- Lets air, vapour and overflowing water out of a tank, and leads them behind the cabinet.
- Datum: the tank's underside, on the pipe's upright axis.
- Tank: floor at +2.5 mm, ceiling at +56 mm, about 570 cm² in plan. It must hold at least 2.5 litres before it overflows.
- The pipe enters from below through a bought compression fitting for 12 mm tube, which reaches down to −30 mm.
- It leaves through a 14 mm hole in the rear panel, centred at −58.5 mm. The panel's inner face is 80.5 mm behind the axis, and it is 1.5 mm thick.
- A hose may be pushed on behind the panel.
- One of the two tanks receives hot condensate and some steam.
- No outside load. 3,000 a year.

One tube can be both vent and overflow if its open end stands at the highest water level. The fitting sets the outside at 12 mm. Stainless 304 with a 1 mm wall stands the hot condensate and the grip of the ferrule.

- The mouth is at +48 mm. Water then stands 45.5 mm deep: 570 cm² × 4.55 cm = 2.6 litres.
- That leaves 8 mm under the ceiling. Round the 10 mm bore this is a gap of 250 mm², three times the bore's area, so air is not throttled.
- A single right-angle bend turns the pipe to the rear. Its 24 mm radius, twice the diameter, bends without folding. It starts at −34.5 mm, so the fitting grips only straight tube.
- The pipe ends 95 mm behind the axis, 13 mm outside the panel, for a hose.
- With one bend the piece is flat, so the same pipe serves both tanks.

The model, in CadQuery:

```python
"""Vent pipe. z = 0 is the tank's underside; y runs to the rear from the tank's middle, so the pipe's upright axis is at y = 172."""

import cadquery as cq

DEPTH = 600
SHEET = 1.5
PIPE_WALL = 1
SHELF_Z = 373
TANK_FOOT = 10
TANK_Y = 345
TANK_Z = SHELF_Z + SHEET + TANK_FOOT
OUTLET_Y = 172
VENT_D, VENT_R, VENT_Z, OVERFLOW = 12, 24, 326, 48
VENT_PATH = [(0, OUTLET_Y, OVERFLOW), (0, OUTLET_Y, VENT_Z - TANK_Z), (0, DEPTH + 12 - TANK_Y, VENT_Z - TANK_Z)]
points = VENT_PATH
radius = VENT_R
d = VENT_D
wall = PIPE_WALL

start, corner, end = [(y, z) for _, y, z in points]
path = (
    cq.Workplane("YZ")
    .moveTo(*start)
    .lineTo(corner[0], corner[1] + radius)
    .tangentArcPoint((radius, -radius))
    .lineTo(*end)
)

result = (
    cq.Workplane("XY", origin=points[0])
    .circle(d / 2)
    .circle(d / 2 - wall)
    .sweep(path)
)
```
